The brush of a robot vacuum's nozzle is driven by a small belt on the nozzle's end, and the belt needs a cover against fingers and dust. The end face is 66 mm deep and 90 high, with 6 mm radii at its top corners. From its front lower corner, M3 holes lie 7 and 59 mm back, at heights of 47 and 83 mm; M3 × 30 screws pass 14 mm of end block there and need about 9 mm of thread beyond. Shafts and pulleys stand out 16 mm. When the nozzle swings, the front edge passes a fixed motor, so 20 mm out it must lie at least 2.5 mm further back than at the face; 22 mm is the furthest it may reach. Furniture may knock it with 100 N. We need 100 a year.

A hundred covers a year don't pay for a mould, so this is printed in PA12 powder and painted to match the nozzle.

It is a closed cap that follows the end face's outline, ends 1 mm above its lower edge and stands 21 mm out. The outer wall is 3 mm thick and the others 2 mm, so the room inside is 18 mm deep, 2 mm more than the shafts need. The front wall tapers back by 3 mm over its length, and so by 2.9 mm at 20 mm out, which clears the motor it swings past. The outer edges are rounded to 2.5 mm, except near the floor.

Four bosses, 10.6 mm across, run from the joint to the outer wall. The screw heads sink into 6.2 mm bores and seat 7 mm above the joint: 7 + 14 leaves 9 mm of a 30 mm screw for the thread. The bosses also carry knocks that land on them straight to the end block. Even if one took all 100 N, its ring of about 50 mm² would see only 2 MPa.

Between the bosses the outer wall, 59 mm wide inside, takes knocks by itself, and this sets its thickness. At 2 mm, 100 N on a spot 10 mm across would bend it at 30 to 40 MPa, close to the 48 MPa or so that printed PA12 bears, and by about 2 mm, which is the whole gap to the turning shafts. At 3 mm it sees under 20 MPa and gives less than 1 mm. The extra millimetre lies outside, where the cover stays within the 22 mm allowed.

The part in build123d (millimetres):

```python
"""Belt cover. Its front tapers, so that the swung nozzle passes the fixed motor.

x points out from the end face, y back and z up. The end face's front lower corner lies at (44, 272, 3).
"""

import math
from build123d import *

ADD, CUT, COMMON = Mode.ADD, Mode.SUBTRACT, Mode.INTERSECT
FOOT = (Align.CENTER, Align.CENTER, Align.MIN)
SIDES = (-1, 1)
X = Vector(1, 0, 0)
SIDE_VIEW = Plane.YZ  # u is y, v is z, the normal is +x
CLEAR = {3: 3.4, 4: 4.5, 5: 5.5, 8: 9}  # clearance holes, ISO 273
NOZZLE_Y, NOZZLE_DEPTH, NOZZLE_Z, NOZZLE_EDGE_R = 305, 66, (4, 93), 6
NOZZLE_FRONT, NOZZLE_REAR = NOZZLE_Y - NOZZLE_DEPTH / 2, NOZZLE_Y + NOZZLE_DEPTH / 2
NOZZLE_X, END_T, BELT_COVER_T = (-372, 30), 14, 21
DIVIDER_Z = 49
PORTS = [(NOZZLE_Y + side * 26, z) for side in SIDES for z in (DIVIDER_Z + 1, 86)]
BELT_COVER_TAPER = 3
OUTER_WALL = 3  # keeps a knock between the bosses off the turning shafts


def facing(point, way, across=None):
    """A place whose z axis points that way."""
    return Location(Plane(origin=point, z_dir=way, x_dir=across))


def rod(d, start, way, length, mode=ADD, end_d=None):
    with Locations(facing(start, way)):
        if end_d is None:
            Cylinder(d / 2, length, align=FOOT, mode=mode)
        else:
            Cone(d / 2, end_d / 2, length, align=FOOT, mode=mode)


def holes(d, points, way, depth):
    with Locations(*[facing(point, way) for point in points]):
        Cylinder(d / 2, depth, align=FOOT, mode=CUT)


def outline(corners, plane=Plane.XY):
    """A closed sketch through corners (u, v) or (u, v, corner radius)."""
    points, edges, ends = [Vector(c[0], c[1]) for c in corners], [], []
    for k, point in enumerate(points):
        back, on = (points[k - 1] - point).normalized(), (points[(k + 1) % len(points)] - point).normalized()
        radius, half = corners[k][2] if len(corners[k]) > 2 else 0, math.radians(back.get_angle(on)) / 2
        leg = radius / math.tan(half)
        ends.append((point + back * leg, radius and point + (back + on).normalized() * (radius / math.sin(half) - radius), point + on * leg))
    for k, (start, middle, end) in enumerate(ends):
        if middle:
            edges.append(Edge.make_three_point_arc(start, middle, end))
        if (ends[(k + 1) % len(ends)][0] - end).length > 1e-5:
            edges.append(Edge.make_line(end, ends[(k + 1) % len(ends)][0]))
    return plane * Face(Wire(edges))


def nozzle_outline(inset=0, setback=0):
    front, low, top, r = NOZZLE_FRONT + inset + setback, NOZZLE_Z[0] + inset, NOZZLE_Z[1] - inset, NOZZLE_EDGE_R - inset
    return [(front, low), (NOZZLE_REAR - inset, low), (NOZZLE_REAR - inset, top, r), (front, top, r)]


start = NOZZLE_X[1] + END_T
sections = lambda inset, end=0: [outline(nozzle_outline(inset, BELT_COVER_TAPER * x / BELT_COVER_T), SIDE_VIEW.offset(start + x)) for x in (0, BELT_COVER_T - end)]
with BuildPart() as cover:
    loft(sections(0), ruled=True)
    fillet([e for e in cover.edges().group_by(Axis.X)[-1] if (e @ 0.5).Z > 30], 2.5)
    outside = cover.part
    loft(sections(2, OUTER_WALL), ruled=True, mode=CUT)
    for y, z in PORTS:
        rod(10.6, (start, y, z), X, BELT_COVER_T - 1.5)
    add(outside, mode=COMMON)
    holes(CLEAR[3], [(start, y, z) for y, z in PORTS], X, BELT_COVER_T)
    holes(6.2, [(start + 7, y, z) for y, z in PORTS], X, BELT_COVER_T)

result = cover.part
```
